This part closes the electronics room under each motor of a spray drone. On four motors of six it also carries a spray nozzle. Datum: the motor's axis, with -x toward the body.
- The mount's lower face is a 76 mm circle joined to a 47 mm wide neck that ends at x = -41. A gasket lies between.
- M3 threads in the mount: four at 34 mm radius, at 45° and every 90°.
- The nozzle rod's flange, 4 mm thick, is held from below by two M3 x 8 screws at y = ±12. Nobody can reach inside to hold a nut, and the electronics there begin 4.8 mm above this part.
- Three lamps at x = -29, y = -6, 0 and 6 shine down. An 18 x 28 mm lens, a hollow cup 9 mm deep and centred at x = -32, is bonded outside.
- Water that gets in must get out.
- One version for all motors; 1,800 a year.

The rod's screws settle the thickness. They must thread into the cover itself, and 3 mm gives six turns of M3; 2 mm would give four. Past the 4 mm flange an 8 mm screw ends 1 mm inside, well short of the electronics.

A flat plate of 6061-T6, cut from sheet, does the rest. Its outline follows the mount's face, so the gasket is backed everywhere, with 7.5 mm radii where circle and neck meet. One slot of 20 x 7 mm serves all three lamps, and the lens overlaps it on every side. A 5 mm drain at x = 27.5 lets water out and lets the room breathe.

Surface tension sets the drain's size. It can hold some 12 mm of water above a 2 mm hole, well into the electronics. In a 5 mm hole it carries 4 x 0.072 / 0.005 = 58 Pa, or 6 mm of water; 3 mm of that stands in the hole itself and 3 mm above the cover, short of the electronics at 4.8 mm.

The lamps hang lower, to within 1.3 mm of the cover, and the drain alone can't keep them dry. They sit over the slot, and what runs through it stays in the lens unless that has an outlet. The lens's designer is therefore asked for a 5 mm hole in its floor. The same 6 mm, counted from the underside of a lens 9 mm deep, ends 3 mm below the cover, and air enters by one hole as water leaves by the other. Without the lens's hole, water can still reach the lamps.

Every cover has the two tapped holes, also where no nozzle hangs. Short screws can blank them there, and the shop keeps a single part.

The model, in FreeCAD:

```python
"""Mount cover."""

import math

import FreeCAD as App
import Part
from FreeCAD import Vector


def sin(angle):
    return math.sin(math.radians(angle))


def cos(angle):
    return math.cos(math.radians(angle))


def polar(radius, angle):
    return radius * cos(angle), radius * sin(angle)


SIDES = (1, -1)
M3_CLEAR = 3.4
MOTOR_D = 76
TUBE_END = -41
NECK_HALF = 23.5
NECK_BLEND = 7.5
PHASE_X = 27.5
COVER_SCREWS = [polar(34, 45 + 90 * k) for k in range(4)]
COVER_T = 3
DRAIN_D = 5  # drain and breather of the electronics room; surface tension would hold water above a 2 mm hole
LAMP_X = -29
ROOT_SCREW = 12


def holes(d, spots, z, depth):
    """Upright holes from height z; a negative depth goes down."""
    return [Part.makeCylinder(d / 2, abs(depth), Vector(x, y, min(z, z + depth))) for x, y in spots]


def mount_plan(neck_end):
    r = MOTOR_D / 2
    # centre of the blend between neck and rim
    cy = NECK_HALF + NECK_BLEND
    cx = -math.sqrt((r + NECK_BLEND) ** 2 - cy ** 2)
    rim_angle = math.degrees(math.atan2(-cy, -cx))
    dx, dy = polar(NECK_BLEND, (rim_angle - 90) / 2)
    scale = r / (r + NECK_BLEND)

    def side(s):
        return (
            Vector(neck_end, s * NECK_HALF, 0),
            Vector(cx, s * NECK_HALF, 0),
            Vector(cx + dx, s * (cy + dy), 0),
            Vector(cx * scale, s * cy * scale, 0),
        )

    end_1, neck_1, blend_1, rim_1 = side(1)
    end_2, neck_2, blend_2, rim_2 = side(-1)
    outline = [
        Part.LineSegment(end_1, end_2),
        Part.LineSegment(end_2, neck_2),
        Part.Arc(neck_2, blend_2, rim_2),
        Part.Arc(rim_2, Vector(r, 0, 0), rim_1),
        Part.Arc(rim_1, blend_1, neck_1),
        Part.LineSegment(neck_1, end_1),
    ]
    return Part.Face(Part.Wire([c.toShape() for c in outline]))


def slot(x, length, width):
    """Upright slot face along y, centred on (x, 0)."""
    r = width / 2
    h = length / 2 - r
    outline = [
        Part.LineSegment(Vector(x + r, -h, 0), Vector(x + r, h, 0)),
        Part.Arc(Vector(x + r, h, 0), Vector(x, h + r, 0), Vector(x - r, h, 0)),
        Part.LineSegment(Vector(x - r, h, 0), Vector(x - r, -h, 0)),
        Part.Arc(Vector(x - r, -h, 0), Vector(x, -h - r, 0), Vector(x + r, -h, 0)),
    ]
    return Part.Face(Part.Wire([c.toShape() for c in outline]))


def make_mount_cover():
    cover = mount_plan(TUBE_END).extrude(Vector(0, 0, COVER_T))
    cuts = holes(M3_CLEAR, COVER_SCREWS, 0, COVER_T)
    cuts += holes(3, [(0, s * ROOT_SCREW) for s in SIDES], 0, COVER_T)
    cuts += holes(DRAIN_D, [(PHASE_X, 0)], 0, COVER_T)
    cuts.append(slot(LAMP_X, 20, 7).extrude(Vector(0, 0, COVER_T)))
    return cover.cut(cuts)


result = make_mount_cover()
Part.show(result)
```
